The shoulder of a desktop robot arm turns on one servo and carries the next. Take the vertical turning axis and the table as datum, with the arm facing -x: the first servo's two horns are 19.2 mm discs with outer faces at z = 28.2 and 64.8 and four M3 threads each on a 14 mm circle, and the head of the upper one's centre screw stands 0.8 mm proud. This servo's wires leave it downward at x = 15, up to 8 mm to either side. The base fills 22 mm round the axis from z = 39 to 59 and widens behind it to 48 mm at x = 38.5; a cable clip on its -y side reaches y = -25.6 at x = 21 and slants out to y = -27 at x = 33. Its tower rises to z = 72 behind x = 16, and its feet end at z = 17.5. The second servo's axis runs along y at x = -30.4, z = 119; its case is 24.7 mm along x and 32 along y, with a strip 14 mm wide that stands 1.1 mm out of each y side, reaches down to z = 83.9, goes in from above, and has screw holes at x = -30.4 ± 10.25, at z = 90 on the +y side and 86.25 on the other. A separate collar will close the seat's rear. The part carries 3.2 N m of tipping through ±110° of turn, and the yearly need is 200.

Both horns should share the tipping, so the lower half is a fork, 35.2 mm wide inside, with slots that take the horns 0.7 mm deep. It slides on from the front and takes eight M3 screws.

A spine 7 mm thick and 46 mm wide joins the fork's arms. Taken as solid and without its keel, it sees about 3,200 / 310 = 10 MPa. The keel behind it stiffens it further and is hollowed to pass the base at full turn; above its low foot it stays 24.5 mm from the axis.

On top, two cheeks and a front wall hold the servo's lowest 17 mm. The rear stays open for the collar. Two of the servo's M2 screws pass through the cheeks, and crush ribs on the front wall press the case against the collar. The fork is scalloped where the first servo's wires pass.

I print it in PLA on its side, so that both fork arms and the spine bend along the layers.

The part in build123d (millimetres):

```python
"""Shoulder."""

from math import copysign, cos, radians, sin
from build123d import *

PAN_SERVO_Z = 46.5
LIFT_X, LIFT_Z = -30.4, 119
ELBOW_X, ELBOW_Z = 112.6, 28
TILT_X, TILT_Z = -134.9, 5.2
ROLL_X = -61.1  # ELBOW, TILT, ROLL and JAW place the arm's later servos, and shape nothing here
JAW_X, JAW_Z = -23.4, 20.2
SERVO_TAIL = 35.1
SERVO_W = 24.7
SERVO_DECK = 16
SERVO_STRIP = 17.1
STRIP_W = 14
MOUNT_Y = 10.25
MOUNT_DRIVEN = 29
MOUNT_IDLER = 32.75
MOUNT_DEPTH = 5
HORN_D = 19.2
HORN_FACE = 18.3
HORN_PCD = 14
FIT, SNUG, LEAD_IN = 0.15, 0.1, 0.5  # play a side to slide and to push, chamfer
POCKET_HALF = SERVO_DECK + SNUG  # a servo's pocket, across its screws
CRUSH_D, CRUSH, CRUSH_SPREAD, CRUSH_RAMP = 3, 0.05, 8, 2  # ribs that grip a servo, so that its case can't rock under torque
ARM_R, FORK_GAP = 12, 17.6  # a fork's end radius, and its inner faces from the middle
FORK_SEAT, GROOVE_W, GROOVE_Z = 21.3, 5.8, 19.4  # the horn screws' seat; the groove that passes the centre screw
SCALLOP_X, SCALLOP_R, SCALLOP_DEPTH, SCALLOP_L = 12, 8, 2.8, 8  # where a fork passes its servo's wires at the ends of travel
M3_CLEAR = 3.2
M3_BORE = 6
M2_CLEAR, M2_BORE, M2_SEAT = 2.2, 4.4, 18  # the last is where the screw heads bear, from the servo's middle
FAR = 150  # a cut that goes right through
SPINE_X, SPINE_Y, SPINE_FACE_Y, SPINE_BEVEL, SPINE_R = -48, 23, 16.5, 5, 3
SHOULDER_BOTTOM, SHOULDER_TOP, SHOULDER_CHIN = 19.5, 75.6, (13, 11.5)
SHOULDER_TAPER, CHIN_BEVEL = (-38, -16), 4
THROAT_X, THROAT_Z, THROAT_RAMP = -41, (34.7, 62.5), (-21, -30)
KEEL, KEEL_FOOT = (-24.5, 4), 5.5
WEDGE, WEDGE_H = [(-32, 15), (-13, 4)], (3.5, 1)  # the low rib that runs out from the keel along the lower arm
SPINE_HOLES, SPINE_HOLE_Z, SPINE_HOLE_D = (24, 25.5), 52.8, 1.6
SEAT_TOP, CHEEK_X = 101, -25.4
X, Y, Z = Vector(1, 0, 0), Vector(0, 1, 0), Vector(0, 0, 1)


def frame(origin, x_dir, z_dir):
    return Plane(origin, x_dir, z_dir).location


SEAT = [  # each servo in the link that carries it
    frame((0, 0, PAN_SERVO_Z), X, Z),
    frame((LIFT_X, 0, LIFT_Z), -Z, Y),
    frame((ELBOW_X, 0, ELBOW_Z), -Z, Y),
    frame((TILT_X, 0, TILT_Z), X, Y),
    frame((ROLL_X + HORN_FACE, 0, 0), -Y, -X),
    frame((JAW_X, 0, JAW_Z), -Z, -Y),
]
FORK = [  # each pair of horns in the link that it drives, x toward the fork's root
    frame((0, 0, PAN_SERVO_Z), -X, Z),
    frame((0, 0, 0), X, Y),
    frame((0, 0, 0), -X, Y),
    frame((0, 0, 0), -X, Y),
    frame((HORN_FACE, 0, 0), Z, -X),
    frame((0, 0, 0), -X, -Y),
]
FLIP = Rot(180, 0, 0)
HORN_HOLES = [Pos(HORN_PCD / 2 * cos(radians(a)), HORN_PCD / 2 * sin(radians(a))) for a in range(45, 360, 90)]
DRIVEN_SCREWS = [Pos(MOUNT_DRIVEN, y, M2_SEAT) for y in (-MOUNT_Y, MOUNT_Y)]
IDLER_SCREWS = [FLIP * Pos(MOUNT_IDLER, y, M2_SEAT) for y in (-MOUNT_Y, MOUNT_Y)]
UP = (Align.CENTER, Align.CENTER, Align.MIN)
DOWN = (Align.CENTER, Align.CENTER, Align.MAX)


def block(x, y, z, mode=Mode.ADD):
    """A box between limits; a single number stands for that much to either side."""
    spans = [sorted(v) if isinstance(v, tuple) else (-v, v) for v in (x, y, z)]
    with Locations(tuple(low for low, _ in spans)):
        Box(*(high - low for low, high in spans), align=Align.MIN, mode=mode)


def both_sides(half):
    """An outline that is symmetric about its first axis, from the points on one side."""
    return [*half, *((u, -v) for u, v in reversed(half) if v)]


def corners(sketch, u=None, v=None):
    """The corners of a sketch that lie at u, or at v to either side."""
    return [p for p in sketch.vertices() if (u is None or abs(p.X - u) < 0.01) and (v is None or abs(abs(p.Y) - v) < 0.01)]


def teardrop(d, angle, length):
    """A bore along +z whose roof, toward angle, prints without support."""
    r = d / 2
    with BuildPart() as bore:
        with BuildSketch():
            Circle(r)
            if angle is not None:
                Polygon((0, 0), (r * 0.7, -r * 0.7), (r * 1.25, -r * 0.15), (r * 1.25, r * 0.15), (r * 0.7, r * 0.7), align=None, rotation=angle)
        extrude(amount=length)
    return bore.part


def screw_way(clear, bore, grip, angle):
    """Clearance hole below z = 0 and counterbore above it."""
    with BuildPart() as way:
        add(teardrop(bore, angle, FAR / 3))
        Cylinder(clear / 2, grip, align=DOWN)
    return way.part


def servo_room(mouth, angles=(None, None), start=-SERVO_TAIL, end=SERVO_TAIL + FIT, idler=True):
    """The pocket for a servo, with channels for its strips, a lead-in at x = mouth and the ways for its screws."""
    half = SERVO_W / 2 + FIT
    with BuildPart() as room:
        block((start, end), half, POCKET_HALF)
        block((start, end), STRIP_W / 2 + 2 * FIT, SERVO_STRIP + 2 * FIT)
        inward = 1 if mouth < SERVO_TAIL else -1
        for x, more in ((mouth - inward * LEAD_IN, 2 * LEAD_IN), (mouth + inward * LEAD_IN, 0)):
            with BuildSketch(Plane.YZ.offset(x)):
                Rectangle(2 * (half + more), 2 * (POCKET_HALF + more))
        loft()
        for places, angle in zip((DRIVEN_SCREWS, IDLER_SCREWS if idler else []), angles):
            for place in places:
                add(place * screw_way(M2_CLEAR, M2_BORE, M2_SEAT - SERVO_DECK, angle))
    return room.part


def crush_ribs(start, end, *faces, spread=CRUSH_SPREAD):
    """Two ribs along x for each face at that y, which they grip from outside; both their ends are ramps."""
    r = CRUSH_D / 2
    with BuildPart() as rib:
        with BuildSketch():
            Polygon((start, 0), (start, r - 2 * FIT), (start + CRUSH_RAMP, r), (end - CRUSH_RAMP, r), (end, r - 2 * FIT), (end, 0), align=None)
        revolve(axis=Axis.X)
    with BuildPart() as ribs:
        with Locations(*[(0, y + copysign(r - CRUSH, y), side * spread) for y in faces for side in (-1, 1)]):
            add(rib.part)
        block((start, end), (min(0, *faces) - 1, max(0, *faces) + 1), FAR, Mode.INTERSECT)
    return ribs.part


def horn_room(angle, centre_hole=True, scallops=False):
    """What a fork gives up to its horns: a pilot slot with a lead-in on each side, the centre screw's groove, eight screw ways, scallops for the wires."""
    reach = ARM_R + 1
    with BuildPart() as room:
        Cylinder(HORN_D / 2 + FIT, 2 * HORN_FACE)
        with BuildSketch(Plane.XZ):
            Polygon(*both_sides([(0, HORN_FACE), (-HORN_D / 2 - LEAD_IN, HORN_FACE), (-reach, HORN_FACE + 2 * LEAD_IN)]), align=None)
        extrude(amount=HORN_D / 2 + FIT, both=True)
        with BuildSketch(Plane.XY.offset(HORN_FACE)):
            with Locations((-reach / 2, 0)):
                SlotCenterToCenter(reach, GROOVE_W)
        extrude(amount=GROOVE_Z - HORN_FACE, taper=30)
        if centre_hole:
            Cylinder(M3_CLEAR / 2, FAR / 3, align=UP)
        if scallops:
            with Locations(*[FLIP * Pos(SCALLOP_X, side * (ARM_R + SCALLOP_R - SCALLOP_DEPTH), FORK_GAP - LEAD_IN) for side in (-1, 1)]):
                Cone(SCALLOP_R, SCALLOP_R - SCALLOP_DEPTH - FIT, SCALLOP_L, align=UP)
        for side, turn in ((Location(), 1), (FLIP, -1)):
            for hole in HORN_HOLES:
                add(side * hole * Pos(0, 0, FORK_SEAT) * screw_way(M3_CLEAR, M3_BORE, FORK_SEAT - FORK_GAP, None if angle is None else turn * angle))
    return room.part


def seat_plan(more):
    """The shoulder's servo seat from above: broad cheeks in front, narrow behind, where the collar bears on the servo."""
    rear, waist = LIFT_X + SERVO_W / 2 + more, POCKET_HALF - FIT + more
    with BuildSketch() as plan:
        Polygon(*both_sides([(SPINE_X - more, SPINE_FACE_Y + more), (SPINE_X + SPINE_BEVEL - more, SPINE_Y + more), (CHEEK_X + more, SPINE_Y + more), (CHEEK_X + more, waist), (rear, waist)]), align=None)
    return plan.sketch


low, high = PAN_SERVO_Z - FORK_GAP, PAN_SERVO_Z + FORK_GAP
chin = Vector(SHOULDER_CHIN[0], 0, -SHOULDER_CHIN[1]).normalized()
with BuildPart() as shoulder:
    with BuildSketch(Plane.XY.offset(SHOULDER_BOTTOM)) as plan:
        Polygon(*both_sides([(SPINE_X, SPINE_Y), (SHOULDER_TAPER[0], SPINE_Y), (SHOULDER_TAPER[1], ARM_R), (0, ARM_R)]), align=None)
        fillet(corners(plan, u=SHOULDER_TAPER[1]), 2 * SPINE_R)
        Circle(ARM_R)
    extrude(amount=SHOULDER_TOP - SHOULDER_BOTTOM)
    fillet([e for e in shoulder.edges().group_by(Axis.Z)[-1] if e.center().X > SHOULDER_TAPER[0]], SPINE_R)
    fillet([e for e in shoulder.edges().group_by(Axis.Z)[0] if e.center().X > SHOULDER_TAPER[0]], SPINE_R)
    with BuildSketch(Plane.XZ):  # throat
        Polygon((ARM_R, low), (ARM_R, high), (THROAT_RAMP[1], high), (THROAT_X, THROAT_Z[1]), (THROAT_X, THROAT_Z[0]), (THROAT_RAMP[0], low), align=None)
    extrude(amount=FAR, both=True, mode=Mode.SUBTRACT)
    with BuildSketch():  # the spine's bevelled face
        Polygon(*both_sides([(SPINE_X, SPINE_FACE_Y), (SPINE_X + SPINE_BEVEL, SPINE_Y), (FAR, FAR)]), align=None)
    extrude(amount=FAR, mode=Mode.INTERSECT)
    with BuildSketch(Plane((SPINE_X, 0, SHOULDER_BOTTOM + SHOULDER_CHIN[1]), chin.cross(Y), chin)):  # the same bevels run down the chin
        Polygon(*both_sides([(0, SPINE_FACE_Y), (CHIN_BEVEL, SPINE_Y), (FAR, FAR)]), align=None)
    extrude(amount=FAR, both=True, mode=Mode.INTERSECT)
    with BuildSketch(Plane.XY.offset(low)):  # the keel behind the spine, hollowed to pass the base at full turn
        with BuildLine():
            SagittaArc((THROAT_X, SPINE_Y), KEEL, -1.5)
            Line(KEEL, (KEEL[0], 0))
            Line((THROAT_X, SPINE_Y), (THROAT_X, 0))
            mirror(about=Plane.XZ)
        make_face()
    extrude(amount=high - low)
    with BuildSketch(Plane.XZ):
        Polygon((KEEL[0], low), (KEEL[0] + KEEL_FOOT, low), (KEEL[0], low + KEEL_FOOT), align=None)
    extrude(amount=KEEL[1], both=True)
    for (x, half), tall in zip(WEDGE, WEDGE_H):
        with BuildSketch(Plane.YZ.offset(x)):
            with Locations((0, low)):
                Polygon((-half, -1), (half, -1), (half, 0), (half - tall, tall), (tall - half, tall), (-half, 0), align=None)
    loft()
    extrude(Pos(0, 0, SHOULDER_TOP) * seat_plan(0), SEAT_TOP - SHOULDER_TOP)
    add(SEAT[1] * servo_room(LIFT_Z - SEAT_TOP), mode=Mode.SUBTRACT)
    block((CHEEK_X, 0), SPINE_Y, (LIFT_Z - SERVO_TAIL - FIT, SEAT_TOP), Mode.SUBTRACT)
    add(SEAT[1] * crush_ribs(LIFT_Z - SEAT_TOP + 1, SERVO_TAIL, SERVO_W / 2))
    add(FORK[0] * horn_room(90, scallops=True), mode=Mode.SUBTRACT)
    with Locations(frame((SPINE_X, 0, SPINE_HOLE_Z), Y, -X)):  # holes for an accessory
        with GridLocations(*SPINE_HOLES, 2, 2):
            Hole(SPINE_HOLE_D / 2, MOUNT_DEPTH)

result = shoulder.part
```
